Design the panel that closes the rear end of a warehouse robot and holds its controls, 2,000 a year. Measure from the floor under the robot's middle: y rearward, x to the left as seen from behind, z up. The body's end is bowed at 700 mm radius and reaches y 468; the body is 660 mm wide at its foot, with corners of 95 mm radius, and its top lies at z 232.5. A charging socket of 84 × 34 mm is centred at x 0, z 149, its face at y 415, and the dock's plug must reach it. A 96 × 58 mm screen sits at x 158, z 155, and a 22 mm emergency stop at x 256, z 153, with a cap that stands 24 mm off its panel and must be struck by a palm. The cover around it ends at y 385 between z 100 and 196, at y 335 on the shoulders above that, and at y 280 on top within x ±245, each less 0.4 mm for the seam. It offers screw points at x ±180, y 288 on top and x ±240, y 405, z 105 at the foot.

Controls at three depths in one bowed face call for a moulding. I choose PC-ABS with a 3.5 mm wall that follows each recess, so that thickness stays even.

The charging recess is 143 × 72 mm at its floor, at y 398. The socket passes through a window there with just under 2 mm of play all round. The stop's pocket has its floor at y 396. This puts the cap's top at y 420, on its axis about 8 mm outside the panel. The bow falls away there: the pocket's edge next to the screen stands 2 mm higher than the cap, the outer edge 20 mm lower. A palm laid along the bow trips it, as the cap is still 4 mm outside on its axis after its 4 mm of travel. Both deep pockets widen outward by 1.5° a side for release, and their floors are rounded into the walls.

The screen's seat is turned by 13° to follow the bow. The middle is raised over 180 mm of width, with a shallow panel 3 mm deep on each side.

Two open slots on top and two bosses at the foot take the screws.

The model, in CadQuery:

```python
"""Rear fascia."""

import math
import cadquery as cq

SIDES = (-1, 1)  # left, right


def polar(radius, angle, centre=(0, 0)):
    return centre[0] + radius * math.cos(math.radians(angle)), centre[1] + radius * math.sin(math.radians(angle))


def lean(height, angle):
    return height * math.tan(math.radians(angle))


BODY_PLAN = (330, 468, 700, 95)
DECK_PLAN = (293, 370, 668, 78)
WALL = 3.5
BLEND = 8
CORNER_R, SHUT_OFF = WALL / 2, 3  # inside corners between walls; the least lean where a mould's halves shut on each other
SKIRT_Z, SILL_Z, BROW_Z = 71, 100, 196
SKIN_ROWS = ((SKIRT_Z, 0), (201, 6.5), (218, 23), (220, 90))  # height, inset: foot, shoulder, deck edge, deck
PANEL_ROWS = ((SKIRT_Z, -1), (200.5, 3), (216.5, 18.5), (217, 34))  # the raised middle of a fascia
DECK_Z, DECK_FLAT, DECK_DRAFT, DECK_BLEND = 232.5, 270, 12, 200
DECK_RUN = 20  # at the ends the slope rises so much further, and runs under the deck
FASCIA_Y, REAR_CHEEK_Y, CHEEK_R = 335, 385, 10
FASCIA_TOP_Y, FASCIA_TOP_X = 280, 245  # where the fascia ends on top
LEDGE_XS, LEDGE_Y, NOTCH_HALF, NOTCH_END = (-180, 180), 288, 1.6, 2  # screws of a fascia, and its slots for them
FOOT_X = 240
FOOT_Y = 405
FOOT_Z = 105
BOSS_D, PILOT_D = 6.4, 2.3  # for 2.9 mm tapping screws
REAR_PANEL_W = 180
PORT_W, PORT_H, PORT_Z, PORT_Y = 143, 72, 149, 398  # charging recess, at its floor
BAY_X, BAY_W, BAY_H, BAY_Z, BAY_DEPTH = 193, 190, 86, 147, 3  # shallow panel on each side of it
BAY_SILL_Z, BAY_SILL_ANGLE = 116, 20  # its lower edge is a bevel
STOP_X, STOP_Y, STOP_Z, STOP_W, STOP_H = 256, 396, 153, 52, 68  # the cap stands out of its pocket, for a palm (ISO 13850)
STOP_HOLE = 22.3
SCREEN_X, SCREEN_Y, SCREEN_Z, SCREEN_W, SCREEN_H, SCREEN_ANGLE = 158, 436, 155, 96, 58, 13
SOCKET_W = 84
SOCKET_H = 34


def drafted(plane, width, height, radius, length, draft):
    """A rounded bar that stands on the plane and narrows by the draft (widens, if that is negative)."""
    ends = []
    for rise in (0, length):
        less = lean(rise, draft)
        end = cq.Sketch().rect(width - 2 * less, height - 2 * less).vertices().fillet(radius - less)
        ends.append(end.moved(cq.Location(cq.Vector(0, 0, rise))))
    return cq.Workplane(plane).placeSketch(*ends).loft(ruled=True)


def plan(outline, inset=0):
    half_w, half_l, bow, corner = (size - inset for size in outline)
    y = half_l - bow + math.sqrt(bow**2 - half_w**2)
    wire = (
        cq.Workplane()
        .moveTo(half_w, -y)
        .lineTo(half_w, y)
        .threePointArc((0, half_l), (-half_w, y))
        .lineTo(-half_w, -y)
        .threePointArc((0, -half_l), (half_w, -y))
        .close()
        .val()
    )
    return wire.fillet2D(corner, wire.Vertices())


def tiers(outline, rows):
    """A body lofted through the outline at rows of (height, inset)."""
    sections = [plan(outline, inset).moved(cq.Location(cq.Vector(0, 0, z))) for z, inset in rows]
    return cq.Workplane(obj=cq.Solid.makeLoft(sections, True))


def sunk_rows(rows, depth):
    """The rows of a face that lies so deep under the skin; the first runs on below the skirt."""
    (z0, a), (z1, b), (z2, c), (z3, d) = rows
    mitre = lean(depth, 22.5)
    return (z0 - 10, a + depth - 10 * (b - a) / (z1 - z0)), (z1 - mitre, b + depth), (z2 - depth, c + mitre), (z3 - depth, d)


def deck_height(y):
    return DECK_Z - lean(max(y - DECK_FLAT, 0), 1)


def creases(body, rows):
    """The edges at the shoulder's foot and top."""
    return body.edges().filter(
        lambda e: any(abs(e.startPoint().z - z) + abs(e.endPoint().z - z) < 0.01 for z, _ in rows[1:3])
    )


def deck_foot(body, rows):
    """The edges where the deck rises out of the slope, which lie between the slope's two rows."""
    low, high = rows[2][0] + 0.25, rows[3][0]
    return body.edges().filter(lambda e: all(low < p.z < high for p in (e.startPoint(), e.endPoint())))


def meeting(body, *parts):
    """The edges of the body along which the surfaces of its parts meet."""
    shells = [part.shells().val() for part in parts]

    def on_all(edge):
        middle = cq.Vertex.makeVertex(*edge.positionAt(0.5).toTuple())
        return all(middle.distance(shell) < 0.01 for shell in shells)

    return body.edges().filter(on_all)


def skin(depth=0):
    """The rear half of the body as one solid, or what lies so deep under its face."""
    rows = sunk_rows(SKIN_ROWS, depth)
    block = tiers(DECK_PLAN, ((205, depth - lean(15, DECK_DRAFT)), (240, depth + lean(20, DECK_DRAFT))))
    top = [(y, deck_height(y) - depth) for y in (400, DECK_FLAT, -400)]
    side = (
        cq.Sketch()
        .polygon([(-400, 200), (400, 200), *top, (-400, 200)])
        .vertices(cq.selectors.NearestToPointSelector((*top[1], 0)))
        .fillet(DECK_BLEND)
    )
    slab = cq.Workplane("YZ").placeSketch(side).extrude(400, both=True)
    deck = meeting(block.intersect(slab), block, slab).fillet(CORNER_R + WALL - depth)

    sections = [
        plan(BODY_PLAN, inset).moved(cq.Location(cq.Vector(0, -run, z)))
        for (z, inset), run in zip(rows, (0, 0, 0, DECK_RUN))
    ]
    body = cq.Workplane(obj=cq.Solid.makeLoft(sections, True))
    body = creases(body, rows).fillet(BLEND - depth)
    rear = cq.Workplane(origin=(0, -50, 0)).box(800, 600, 300, centered=(True, False, False))
    body = body.intersect(rear).union(deck.intersect(rear))
    return deck_foot(body, rows).fillet(CORNER_R + depth)


def fascia_end():
    """All that lies beyond a fascia's seam, seen from above."""
    knee = FASCIA_TOP_X + FASCIA_Y - FASCIA_TOP_Y
    half = [(FASCIA_TOP_X, FASCIA_TOP_Y), (knee, FASCIA_Y), (420, FASCIA_Y), (420, 560)]
    return cq.Workplane().polyline(half + [(-x, y) for x, y in half[::-1]]).close().extrude(320)


def fascia_zone():
    """The part of an end that is fascia. Its level edges fall by a degree, for draft."""
    level = lambda z, y: (y, z - lean(y - REAR_CHEEK_Y, 1))
    sill = [level(BROW_Z, 260), level(BROW_Z, REAR_CHEEK_Y), level(SILL_Z, REAR_CHEEK_Y)]
    side = (
        cq.Sketch()
        .polygon([*sill, level(SILL_Z, 570), (570, 330), (260, 330), sill[0]])
        .vertices(cq.selectors.NearestToPointSelector((*sill[-1], 0)))
        .fillet(CHEEK_R)
    )
    return fascia_end().intersect(cq.Workplane("YZ").placeSketch(side).extrude(430, both=True))


FOOT_BOSSES = [(s * FOOT_X, FOOT_Y, FOOT_Z) for s in SIDES]


def cover_form(depth=0):
    """At the rear the fascia's raised middle runs on down through the sill."""
    return skin(depth).union(raised_panel(REAR_PANEL_W, depth))


def outward(x, y, z):
    return cq.Plane((x, y, z), (1, 0, 0), (0, 1, 0))


def pocket(x, y, z, width, height, radius, grow=0, draft=1.5):
    """A recess in a fascia with its floor at y; grown by the wall, it is that recess's back."""
    # Its walls run along the mould's pull, with draft
    return drafted(outward(x, y - grow, z), width + 2 * grow, height + 2 * grow, radius + grow, 480 - y, -draft)


def cup(x, y, z, width, height, radius, grow=0):
    """A deep pocket, whose floor is rounded into its walls."""
    return pocket(x, y, z, width, height, radius, grow).faces("<Y").edges().fillet(CORNER_R + grow)


def sink(form, recess, depth):
    """Cuts a deep recess in the form; behind the skin its walls are rounded into the fascia's."""
    sunk = form.cut(recess)
    if depth:
        sunk = meeting(sunk, recess, form).fillet(CORNER_R)
    return sunk


def window(x, y, z, width, height, radius, length=20):
    return drafted(outward(x, y - length / 2, z), width, height, radius, length, 1.2)


def raised_panel(width, depth):
    rows = sunk_rows(PANEL_ROWS, depth)
    panel = tiers(BODY_PLAN, rows)
    if depth:
        panel = creases(panel, rows).fillet(CORNER_R)
    half = width / 2 - depth
    middle = (
        cq.Workplane()
        .polyline([(-half - 6, 430), (half + 6, 430), (half - 2, 475), (2 - half, 475)])
        .close()
        .extrude(300)
    )
    return panel.intersect(middle)


SCREEN_PLANE = cq.Plane((SCREEN_X, SCREEN_Y, SCREEN_Z), (*polar(1, -SCREEN_ANGLE), 0), (*polar(1, 90 - SCREEN_ANGLE), 0))


def wall_row(z, depth):
    """The row that lies so deep behind the leaning wall at that height."""
    (foot, _), (shoulder, inset) = SKIN_ROWS[:2]
    return z, depth + inset * (z - foot) / (shoulder - foot)


def rear_form(depth=0):
    """The screen end with its recesses, as a solid."""
    left, right = (pocket(s * BAY_X, 370, BAY_Z, BAY_W, BAY_H, 4, depth) for s in SIDES)
    floor, sill = BAY_DEPTH + depth, BAY_SILL_Z - depth
    bays = left.union(right).cut(
        tiers(BODY_PLAN, (wall_row(sill - 25, floor - lean(25, BAY_SILL_ANGLE)), wall_row(sill, floor), wall_row(BROW_Z + 4, floor)))
    )
    bezel = pocket(SCREEN_X, SCREEN_Y - 20, SCREEN_Z, SCREEN_W + 5, SCREEN_H + 6, 3, depth).intersect(
        cq.Workplane(SCREEN_PLANE).workplane(offset=-depth).rect(300, 200).extrude(100)
    )
    form = cover_form(depth).cut(bays)
    form = sink(form, cup(0, PORT_Y, PORT_Z, PORT_W, PORT_H, 3, depth), depth)
    form = sink(form, cup(STOP_X, STOP_Y, STOP_Z, STOP_W, STOP_H, 4, depth), depth)
    return form.cut(bezel)


def screw_notches():
    """Open slots in a fascia's upper edge."""
    mouth = NOTCH_HALF + lean(12, SHUT_OFF)
    notch = (
        cq.Workplane(origin=(0, LEDGE_Y, DECK_Z - 10))
        .polyline([(-mouth, NOTCH_END - 12), (mouth, NOTCH_END - 12), (NOTCH_HALF, NOTCH_END), (-NOTCH_HALF, NOTCH_END)])
        .close()
        .extrude(12)
    )
    left, right = (notch.translate((x, 0, 0)) for x in LEDGE_XS)
    return left.union(right)


def cone(x, y, z, radius, end_radius, length):
    """A round bar that runs outward from its place."""
    return cq.Workplane(obj=cq.Solid.makeCone(radius, end_radius, length, cq.Vector(x, y, z), cq.Vector(0, 1, 0)))


def screw_bosses(places):
    left, right = (cone(*at, BOSS_D / 2 - 0.4, BOSS_D / 2 - 0.4 + lean(40, 1.2), 40) for at in places)
    return left.union(right).intersect(skin(WALL / 2))


def pilot_holes(places, depth):
    left, right = (cone(*at, PILOT_D / 2 + 0.05, PILOT_D / 2 + 0.05 - lean(depth, 0.6), depth) for at in places)
    return left.union(right)


def panel_hole(x, y, z, diameter):
    return cone(x, y - WALL, z, diameter / 2 + 0.1, diameter / 2, WALL)


fascia = (
    rear_form()
    .cut(rear_form(WALL))
    .intersect(fascia_zone())
    .union(screw_bosses(FOOT_BOSSES))
    .cut(pilot_holes(FOOT_BOSSES, 10))
    .cut(window(0, PORT_Y, PORT_Z, SOCKET_W + 4, SOCKET_H + 4, 6))
    .cut(window(SCREEN_X, SCREEN_Y, SCREEN_Z, SCREEN_W + 1, SCREEN_H + 2, 2, 40))
    .cut(panel_hole(STOP_X, STOP_Y, STOP_Z, STOP_HOLE))
    .cut(screw_notches())
)

result = fascia
```
